Body of a guided air cylinder, 4,000 a year. Datum: x rearward from its front face, y from the middle, z up from the mounting face.

- Piston: 32 mm bore at y 0, z 23.5; travels between x 18.5 and 54.5; 10 bar.
- Two caps: 33 mm bodies, 34.8 x 1.5 mm flanges, outer faces at x 3.5 and 64.5, each kept in by a DIN 472 ring, 35 x 1.5. Thrust 855 N. Each cap also stops the piston through a rubber ring: 0.4 J in 1.2 mm with 10 bar behind it, a peak of 2.3 kN or more.
- Four press-fit ball bushings, 24 x 30 mm, at y ±39, z 22, from x 0.5 and 33.5. Their 16 mm rods leave at the rear.
- Air: G1/8 at each end of the stroke, from one side and from above.
- Machine: two fixings at x 29, y ±21.5, M6 from above or M8 from below, 12 mm sleeves. Also by side or rear, M6 with 9 mm sleeves.
- Two magnetic switches for 8 mm T-slots, on top.
- Room: 125 mm wide, 55 mm high.

Two switch slots run the whole length and 4,000 bodies a year pay for a die, so the block is sawn from a 6063-T6 extrusion, 110 x 49 mm. The bores are machined last and the cylinder is honed and anodised, so it needs no liner.

Each guide bore is one 24 mm seat from the front, ending on a shoulder at x 63.5. A 21 mm hole behind it lets the rod out and a drift in.

The cylinder opens from 32 to 33 mm at the cap seats, through 30° cones. The air drillings break out there, where the piston seal never runs. These 2.8 mm drillings start in the side ports and cross at z 37, leaving 1.6 mm over the guide bore; short risers join the top ports to them.

The M6 fixing holes pass between the bores with 2.1 mm of wall on each side. The slots leave 4.1 mm over the cylinder bore and 3.6 mm over the cap seats, enough for 10 bar.

The model, in build123d:

```python
"""Housing."""

from math import radians, tan
from build123d import *

BORE = 32
PISTON_Z = 23.5  # piston axis above the mounting face
GUIDE_Z = 22
GUIDE_PITCH = 78
CORNER = 1  # chamfer on the long edges of the housing
LEAD, BREAK = 0.5, 0.3  # chamfers that lead into bores and seats
SEAL_LEAD_ANGLE = 30  # cones that a seal passes
HOUSING_L, HOUSING_W, HOUSING_H = 68, 110, 49
SLOT_PITCH = 10
SLOT_MOUTH = 5.1  # T-slot for 8 mm proximity switches
SLOT_W, SLOT_DEPTH, SLOT_LIP, SLOT_R = 6.5, 5.5, 1.3, 0.3  # inside of the T-slot
MOUNT_X, MOUNT_PITCH = 29, 43
MOUNT_CBORE_D = 11  # for ISO 4762 M6
MOUNT_CBORE_DEPTH, MOUNT_CORE = 6.8, 6.8
MOUNT_THREAD, MOUNT_THREAD_DEPTH = 8, 16  # M8 from below
MOUNT_SEAT_D, MOUNT_SEAT_DEPTH = 12, 2.6  # 12 H7 for centring sleeves
FIX_LOW_Z, FIX_HIGH_Z = 6, 43  # holes for side and end mounting, with M6 threads and sleeve seats
FIX_THREAD_DEPTH, FIX_CORE_DEPTH = 12, 15
PORT_X = (17, 56)
SIDE_PORT_Z = 38.5
TOP_PORT_Y = -26
PORT_THREAD = 9.73
PORT_CORE = 8.8
PORT_MOUTH = 10.4
PORT_DEPTH, PORT_THREAD_DEPTH = 9, 7.5
AIR_D, AIR_Z = 2.8, 37  # drilling from each side port, over the guide bore
RISER_D = 2.7  # from each top port down to that drilling
AIR_DEPTH = 48  # from the port side, out into the cap seat
RING_BORE, RING_T, RING_GROOVE_D, RING_GROOVE_W = 35, 1.5, 37, 1.6
RING_MARGIN = 2  # from the housing's end to the groove; short, as even the piston's blow puts no more than about a fifth of the groove's rated load on the ring
CAP_SEAT_D = 33  # wider than the bore, so that the piston seal clears the air drillings
CAP_SEAT_PAST_PORT = 2
CAP_FLANGE_T = 1.5
CAP_END_PLAY = 0.3
BUSHING_D, BUSHING_L = 24, 30  # ISO 10285 series 1, in a 24 J7 bore
BUSHING_X, BUSHING_PITCH = 0.5, 33  # the rear bushing's wiper stays on the guide rod's full diameter even in an overload, when the piston runs 1.5 mm past its outstroke onto the front cap's metal nose
GUIDE_EXIT_D = 21  # leaves the shoulder that the rear bushing is pressed against
TOOL_THREAD = 6
TOOL_CORE = 5
TOOL_SEAT_D, TOOL_SEAT_DEPTH = 9, 2.1  # 9 H7 for centring sleeves
CAP_FACE = RING_MARGIN + RING_T  # from the housing's end to a cap's outer face
CAP_SHOULDER = CAP_FACE + CAP_FLANGE_T + CAP_END_PLAY
FRONT_SEAT_DEPTH = PORT_X[0] + CAP_SEAT_PAST_PORT
REAR_SEAT_DEPTH = HOUSING_L - PORT_X[1] + CAP_SEAT_PAST_PORT
BUSHING_SEAT_DEPTH = BUSHING_X + BUSHING_PITCH + BUSHING_L
GUIDE_Y = (-GUIDE_PITCH / 2, GUIDE_PITCH / 2)
MOUNT_Y = (-MOUNT_PITCH / 2, MOUNT_PITCH / 2)
SLOT_Y = (-SLOT_PITCH / 2, SLOT_PITCH / 2)
SIDE_HOLES = [(MOUNT_X, z) for z in (FIX_LOW_Z, FIX_HIGH_Z)]  # as (x, z)
END_HOLES = [(y, FIX_LOW_Z) for y in MOUNT_Y] + [(y, FIX_HIGH_Z) for y in GUIDE_Y]  # as (y, z), clear of the bores and the rear ports
DOWN = (Align.CENTER, Align.CENTER, Align.MAX)


def lead_length(step):
    """Length of a seal's lead-in cone that narrows by step on the radius."""
    return step / tan(radians(SEAL_LEAD_ANGLE))


def seat(d, depth, mouth):
    """Cuts a flat-bottomed hole, chamfered out to mouth, at the current locations."""
    Cylinder(d / 2, depth, align=DOWN, mode=Mode.SUBTRACT)
    Cone(d / 2, mouth / 2, (mouth - d) / 2, align=DOWN, mode=Mode.SUBTRACT)


def slot_corners(y):
    """Corners of the sensor slot at y, as (y, z), from one lip round to the other."""
    side = [(SLOT_MOUTH / 2, 0), (SLOT_MOUTH / 2, SLOT_LIP), (SLOT_W / 2, SLOT_LIP), (SLOT_W / 2, SLOT_DEPTH)]
    return [(y + u, HOUSING_H - v) for u, v in side] + [(y - u, HOUSING_H - v) for u, v in reversed(side)]


def bore_end(seat_depth):
    """One end of the cylinder bore as (diameter, depth): ring groove, shoulder, cap seat and lead-in cones."""
    return [
        (0, 0), (RING_BORE + 2 * LEAD, 0), (RING_BORE, LEAD),
        (RING_BORE, RING_MARGIN), (RING_GROOVE_D, RING_MARGIN),
        (RING_GROOVE_D, RING_MARGIN + RING_GROOVE_W), (RING_BORE, RING_MARGIN + RING_GROOVE_W),
        (RING_BORE, CAP_SHOULDER), (CAP_SEAT_D + 2 * LEAD, CAP_SHOULDER), (CAP_SEAT_D, CAP_SHOULDER + lead_length(LEAD)),
        (CAP_SEAT_D, seat_depth), (BORE, seat_depth + lead_length((CAP_SEAT_D - BORE) / 2)),
    ]


def housing_profile():
    """Outline of the extrusion, with its two sensor slots."""
    with BuildSketch(Plane.YZ) as profile:
        Rectangle(HOUSING_W, HOUSING_H, align=(Align.CENTER, Align.MIN))
        chamfer(profile.vertices(), CORNER)
        for y in SLOT_Y:
            Polygon(*reversed(slot_corners(y)), align=None, mode=Mode.SUBTRACT)
        fillet(profile.vertices().filter_by_position(Axis.X, -SLOT_PITCH, SLOT_PITCH), SLOT_R)
    return profile.sketch


top = Plane.XY.offset(HOUSING_H)
side = Plane.XZ.offset(HOUSING_W / 2)
underside = Plane((0, 0, 0), x_dir=(1, 0, 0), z_dir=(0, 0, -1))
far_side = Plane((0, HOUSING_W / 2, 0), x_dir=(1, 0, 0), z_dir=(0, 1, 0))
front, rear = Plane((0, 0, 0), x_dir=(0, -1, 0), z_dir=(-1, 0, 0)), Plane.YZ.offset(HOUSING_L)
with BuildPart() as housing:
    extrude(housing_profile(), HOUSING_L)

    # Guide bores: one seat from the front for both bushings, down to a shoulder
    for face, d, depth in ((front, BUSHING_D, BUSHING_SEAT_DEPTH), (rear, GUIDE_EXIT_D, HOUSING_L - BUSHING_SEAT_DEPTH)):
        with Locations(face), Locations([(y, GUIDE_Z) for y in GUIDE_Y]):
            seat(d, depth, d + 2 * LEAD)

    # Cylinder bore
    with BuildSketch(Plane.XY.offset(PISTON_Z)):
        with BuildLine():
            front_end = [(depth, d / 2) for d, depth in bore_end(FRONT_SEAT_DEPTH)]
            rear_end = [(HOUSING_L - depth, d / 2) for d, depth in bore_end(REAR_SEAT_DEPTH)]
            Polyline(front_end + rear_end[::-1], close=True)
        make_face()
    revolve(axis=Axis((0, 0, PISTON_Z), (1, 0, 0)), mode=Mode.SUBTRACT)

    # Side and top ports
    for face, across in ((side, SIDE_PORT_Z), (top, TOP_PORT_Y)):
        with Locations(face), Locations([(x, across) for x in PORT_X]):
            seat(PORT_THREAD, PORT_THREAD_DEPTH, PORT_MOUTH)
            Cylinder(PORT_CORE / 2, PORT_DEPTH, align=DOWN, mode=Mode.SUBTRACT)

    # Air drillings: from the side ports to the cap seats, and from the top ports down to them
    with Locations(side), Locations([(x, AIR_Z) for x in PORT_X]):
        Cylinder(AIR_D / 2, AIR_DEPTH, align=DOWN, mode=Mode.SUBTRACT)
    with Locations(top), Locations([(x, TOP_PORT_Y) for x in PORT_X]):
        Cylinder(RISER_D / 2, HOUSING_H - AIR_Z, align=DOWN, mode=Mode.SUBTRACT)

    # Mounting holes: counterbored from above, tapped and seated from below
    with Locations(top), Locations([(MOUNT_X, y) for y in MOUNT_Y]):
        CounterBoreHole(MOUNT_CORE / 2, MOUNT_CBORE_D / 2, MOUNT_CBORE_DEPTH, HOUSING_H)
    with Locations(underside), Locations([(MOUNT_X, y) for y in MOUNT_Y]):
        Cylinder(MOUNT_THREAD / 2, MOUNT_THREAD_DEPTH, align=DOWN, mode=Mode.SUBTRACT)
        seat(MOUNT_SEAT_D, MOUNT_SEAT_DEPTH, MOUNT_SEAT_D + 2 * BREAK)

    # Threads and sleeve seats for mounting on the far side or on end
    for face, holes in ((far_side, [(x, -z) for x, z in SIDE_HOLES]), (rear, END_HOLES)):
        with Locations(face), Locations(holes):
            Cylinder(TOOL_THREAD / 2, FIX_THREAD_DEPTH, align=DOWN, mode=Mode.SUBTRACT)
            Cylinder(TOOL_CORE / 2, FIX_CORE_DEPTH, align=DOWN, mode=Mode.SUBTRACT)
            seat(TOOL_SEAT_D, TOOL_SEAT_DEPTH, TOOL_SEAT_D + 2 * BREAK)

result = housing.part
```
